- Brakes a lamp's swivel, so that the arms stay where they are turned.
- Datum: the axis of a fixed steel journal, Ø12.9. A groove 4.4 mm wide runs round it, centred on the shoe's own axis.
- The shoe slides in a Ø10.2 bore, square to the journal, in a zinc housing. The bore ends 10 mm from the journal's axis, where an M12 thread begins and runs to the housing's face at 21 mm.
- Behind the shoe go a washer and five disc springs, bores 5.2 to 5.3 mm, 3.8 mm high together, then a screw 8 mm long that must not stand proud.
- The springs push with 325 N. The housing turns 284° round the journal, dry, for years.
- It must never bind in its bore.
- 50,000 a year.

Nylon rubs dry on steel without scoring it, and moulds cheaply, so the shoe is moulded in PA6.

- Its toe is hollowed to the journal's Ø12.9 and bears on the lands either side of the groove. That is about 32 mm², so 325 N gives 10 MPa.
- Its back lies 9 mm from the axis. With 3.8 mm of springs and 8 mm of screw the stack ends at 20.8 mm, just inside the housing's face.
- A pin, Ø5 × 3, centres the washer and springs. It is shorter than the stack, so the screw can't press on it.
- The body is Ø10 in the Ø10.2 bore, with half a degree of draft toward the toe.
- One side is cut flat, 4.3 mm from the shoe's axis, for the gate. What is left of the gate has 0.8 mm before it could touch the bore. The flat faces along the journal; the sides that take the braking thrust stay round.

The model, in CadQuery:

```python
"""Friction shoe. Bears on both lands of the journal, whose axis is y; its pin guides the disc springs."""

import math

import cadquery as cq

JOURNAL_D = 13
JOURNAL_PLAY = 0.1
SHOE_D, SHOE_TOE, SHOE_BACK, SHOE_PIN_H = 10, 5, 9, 3  # toe and back from the swivel's axis
SHOE_FLAT = 4.3  # from the shoe's axis: keeps the gate's vestige clear of the bore, on a side that takes no thrust

flat_x = math.sqrt((SHOE_D / 2) ** 2 - SHOE_FLAT**2)  # half the flat's width

journal = cq.Workplane("XZ").circle((JOURNAL_D - JOURNAL_PLAY) / 2).extrude(SHOE_D, both=True)
pin = cq.Workplane(obj=cq.Solid.makeCone(2.5, 2.45, SHOE_PIN_H, pnt=cq.Vector(0, 0, SHOE_BACK)))

shoe = (
    cq.Workplane("XY", origin=(0, 0, SHOE_BACK))
    .moveTo(-flat_x, SHOE_FLAT)
    .threePointArc((0, -SHOE_D / 2), (flat_x, SHOE_FLAT))
    .close()
    .extrude(SHOE_TOE - SHOE_BACK, taper=0.5)
    .cut(journal)
    .union(pin)
    .faces(">Z")
    .workplane(origin=(0, 0, 0))
    .hole(2 * 1.25)
)

result = shoe
```
